- Holds four battery packs down in a robotic mower and carries its electronics above them.
- Datum: middle tie rod, at the packs' tops; x to the rear, y across.
- Packs: 2 kg each, 72 mm in x, 100 mm in y, centred at x 0, y ±57 and ±161. Each has a 4 mm foam pad, to be squeezed to 3 mm.
- M5 tie rods: y -218, 0 and 218.
- Two boards, 120 x 150 mm: stand-offs for 4.2 mm holes at x -20 and 90; y -165 and -25, y 20 and 160.
- Receiver: M4 at x 45 and 101, y 206.
- Each pack's lead rises behind it, past the boards, through a 44 x 18 mm snap grommet for sheet up to 3 mm.
- Room: x -49 to 143, y ±230.
- Load: 3 g upward, 235 N in all. Dry housing.
- 400 a year.

The jolt puts 118 N on each 218 mm span between rods. A flat 2.5 mm aluminium sheet that runs on over the middle rod would sag about 0.4 mm there, nearly half of the foam's 1 mm squeeze. Folding both long edges up to 16.25 mm overall raises the stiffness more than twentyfold. The flanges point up, so the underside stays flat on the pads.

The 2.5 mm sheet also suits the snap grommets. Their four slots lie with the long side across the mower, at x 107. They start 3 mm behind the boards' rear edge, so a lead rises straight past it.

The part is 452 mm long and 168.5 mm wide. All holes and slots are laser-cut in the flat blank, then two bends finish it. 5052-H32 folds to an inside radius of one thickness without cracking, and needs no coating in a dry housing.

CAD program (CadQuery, mm):

```python
"""Pack clamp. The origin is the mower's, on the floor under the rear axle; the brief's datum lies at (83, 0, 234)."""

import cadquery as cq

SIDES = (-1, 1)  # left, right
WALL = 4
HOUSING_LOW = 80
PACK, PACK_X, PACK_YS, TIE_RODS = (72, 100, 150), 83, (-161, -57, 57, 161), (-218, 0, 218)
PACK_Z = HOUSING_LOW + WALL
CLAMP_Z, CLAMP_T = PACK_Z + PACK[2] + 3, 2.5
BOARD_EDGE = 5
BIG_BOARD, POWER_AT, MAIN_AT, RECEIVER_AT = (120, 150), (118, -95), (118, 90), (156, 206)


def folded(x0, x1, height, thick, length):
    """Bent sheet: a channel along y, open at the top, with an inside radius of one thickness."""
    middle, width = (x0 + x1) / 2, x1 - x0
    outside = (
        cq.Workplane("XY")
        .box(width, length, height, centered=(True, True, False))
        .edges("|Y and <Z")
        .fillet(2 * thick)
    )
    inside = (
        cq.Workplane("XY")
        .box(width - 2 * thick, length + 2, height, centered=(True, True, False))
        .edges("|Y and <Z")
        .fillet(thick)
        .translate((0, 0, thick))
    )
    return outside.cut(inside).translate((middle, 0, 0))


def board_holes(size, at=(0, 0)):
    return [(at[0] + sx * (size[0] / 2 - BOARD_EDGE), at[1] + sy * (size[1] / 2 - BOARD_EDGE)) for sx in SIDES for sy in SIDES]


BIG_POSTS = board_holes(BIG_BOARD, POWER_AT) + board_holes(BIG_BOARD, MAIN_AT)
RECEIVER_SCREWS = [(RECEIVER_AT[0] + s * 28, RECEIVER_AT[1]) for s in SIDES]
PACK_SLOT_X = 190
CABLE_SLOT = (44, 18)
CLAMP_X0, CLAMP_X1 = 46 - CLAMP_T / 2, 212 + CLAMP_T / 2
CLAMP_H = CLAMP_T / 2 + 15

clamp = folded(CLAMP_X0, CLAMP_X1, CLAMP_H, CLAMP_T, 452).translate((0, 0, CLAMP_Z))

openings = (
    cq.Workplane("XY", origin=(0, 0, CLAMP_Z))
    .pushPoints([(PACK_X, y) for y in TIE_RODS])
    .circle(5.5 / 2)
    .pushPoints(BIG_POSTS)
    .circle(4.2 / 2)
    .pushPoints(RECEIVER_SCREWS)
    .circle(4.5 / 2)
    .pushPoints([(PACK_SLOT_X, y) for y in PACK_YS])
    .slot2D(*CABLE_SLOT, angle=90)
    .extrude(CLAMP_T)
)

result = clamp.cut(openings)
```
